The swivel pin of a mower's front caster also tells the controller that the mower has been lifted: it drops, and a magnet on its top leaves a switch. Heights are above ground, with the caster loaded.

- Two flanged bushes, bore 10.02 mm, 10 mm long. The lower one's flange, 18 across, faces down at 109; the upper one's faces up at 137.
- Caster arm: its flat top lies at 105, and an M6 screw rises 8 mm above it on the swivel axis.
- Magnet 6 × 3 mm, bonded on the axis with its top at 152; the switch board begins at 153.
- The pin turns without end and drops about 5 mm when lifted, then stops.
- A root can push the wheel's axle, at height 50, with 240 N level.
- Splashing water and grit below. Yearly need: 6,000.

The pin must slide as freely after a wet season as on the first day, or a lift goes unnoticed. That asks for stainless steel; 303 turns well in one bar, with a second hold for the thread.

A collar 16 mm across and 4 mm high stands on the arm and carries the load on the lower bush's flange. Above it the stem is 9.92 mm, 0.1 mm under the bushes' bore. A clip's groove starts at height 142, so the clip lands on the upper bush after 5 mm.

The M6 thread is 11 mm deep and reaches past the collar into the stem. There a ring of 9.92 by 6 mm is left, with a section modulus of 83 mm³. The root's push gives 240 × 64 = 15.4 N m at the lower bush's middle, or 185 MPa, below the steel's yield of about 240. The magnet lies flush in a 6.1 mm seat, 3 mm deep.

The model, in CadQuery:

```python
"""Caster stem."""

import math
import cadquery as cq

MAGNET, MAGNET_SEAT = (6, 3), 6.1  # bonded in their seats
CASTER_DROP = 5
FRONT_FLOOR = 110
SENSOR_Z = 153
MAGNET_TOP = SENSOR_Z - 1
ARM_T = 4
ARM_Z = 101
STEM_D, STEM_TOP, STEM_BOSS = 10, MAGNET_TOP, 136


def turned(corners):
    """A half section (radius, z) to revolve about Z."""
    return cq.Workplane("XZ").polyline(corners).close().revolve(360, (0, 0, 0), (0, 1, 0))


def drilled(d, mouth, way, depth, drill_d=None, drill_depth=None):
    """A blind hole on the Z axis with the drill's point; a tapped one is d across for its thread's depth."""
    r, end = (drill_d or d) / 2, drill_depth or depth
    steps = [(0, 0), (d / 2, 0), (d / 2, depth), *([(r, depth), (r, end)] if drill_d else []), (0, end + r / math.tan(math.radians(59)))]
    return turned([(x, mouth + way * z) for x, z in steps])


STEM_FOOT, STEM_CLIP = ARM_Z + ARM_T, STEM_BOSS + 1 + CASTER_DROP
STEM_R = STEM_D / 2 - 0.04
STEM_PROFILE = [(0, STEM_FOOT), (7.7, STEM_FOOT), (8, STEM_FOOT + 0.3), (8, FRONT_FLOOR - 1), (STEM_R, FRONT_FLOOR - 1), (STEM_R, STEM_CLIP), (4, STEM_CLIP),
    (4, STEM_CLIP + 1.1), (STEM_R, STEM_CLIP + 1.1), (STEM_R, STEM_TOP - 0.5), (STEM_R - 0.5, STEM_TOP), (MAGNET_SEAT / 2, STEM_TOP),
    (MAGNET_SEAT / 2, STEM_TOP - MAGNET[1]), (0, STEM_TOP - MAGNET[1])]

stem = turned(STEM_PROFILE).cut(drilled(6, STEM_FOOT, 1, 11, 5, 14))

result = stem
```
